Please work out the single lens for a student microscope's strongest objective. Heights are from the barrel's lower rim, upward.

The specimen lies 1.6 mm below the rim, and its image must form 90 mm above the rim, enlarged about 23 times. A 1 mm stop sits at 3.8 mm. The barrel's seat is 4.8 mm across, from 1.5 to 2.6 mm, between a shoulder above and a cap below; both are open 3.6 mm across. Through those openings the surfaces may bulge up to 3.5 mm and down to 1.0 mm. The cap is cemented on, so nothing else holds the lens.

It is used indoors, and we need 50,000 a year.

An image 23 times larger at this distance needs a focal length of about 87.4 / 23.8 = 3.7 mm. One biconvex lens in acrylic (index 1.49) gives it with radii of 2.5 mm above and 4.5 mm below. The steeper face looks toward the distant image, which keeps spherical error lower than the reverse. The 1 mm stop uses only the middle of the lens.

The curves are 3.6 mm across, the same as the openings. They bulge 0.77 mm up and 0.38 mm down, inside the room given.

Round them runs a flat flange, 4.7 mm across and 1.1 mm thick. It fills the seat's height, so shoulder and cap hold the lens square without touching a curved face. The 0.1 mm of play across lets it drop in.

Moulding forms both curves and the flange in one shot, and the gate can sit on the flange, outside the light's path.

The model, in OpenSCAD:

```openscad
// High lens. z = 0 is the flange's lower face, 1.5 mm above the barrel's lower rim.

$fn = 96;

LENS_R = [[8, 80], [4, 20], [2.5, 4.5]]; // upper and lower radii of the 4.4x, 11x and 23x lenses
LENS_D = 4.7;
LENS_T = 1.1;
LENS_FACE = 3.6;
ARC_STEPS = 32;

function sag(r, d) = r - sqrt(r * r - d * d / 4);

// Point i of a face's arc, from the axis (0) to the flange (ARC_STEPS): [radius, height over the flange]
function arc_point(r, d, i) =
    let (a = asin(d / 2 / r) * i / ARC_STEPS)
    [r * sin(a), sag(r, d) - r * (1 - cos(a))];

// Biconvex, in a flat flange.
module lens(upper, lower) {
    top = [for (i = [0 : ARC_STEPS]) arc_point(upper, LENS_FACE, i) + [0, LENS_T]];
    bottom = [for (i = [ARC_STEPS : -1 : 0])
        let (p = arc_point(lower, LENS_FACE, i)) [p[0], -p[1]]];

    rotate_extrude()
        polygon(concat(
            top,
            [[LENS_D / 2, LENS_T], [LENS_D / 2, 0]],
            bottom
        ));
}

lens(LENS_R[2][0], LENS_R[2][1]);
```
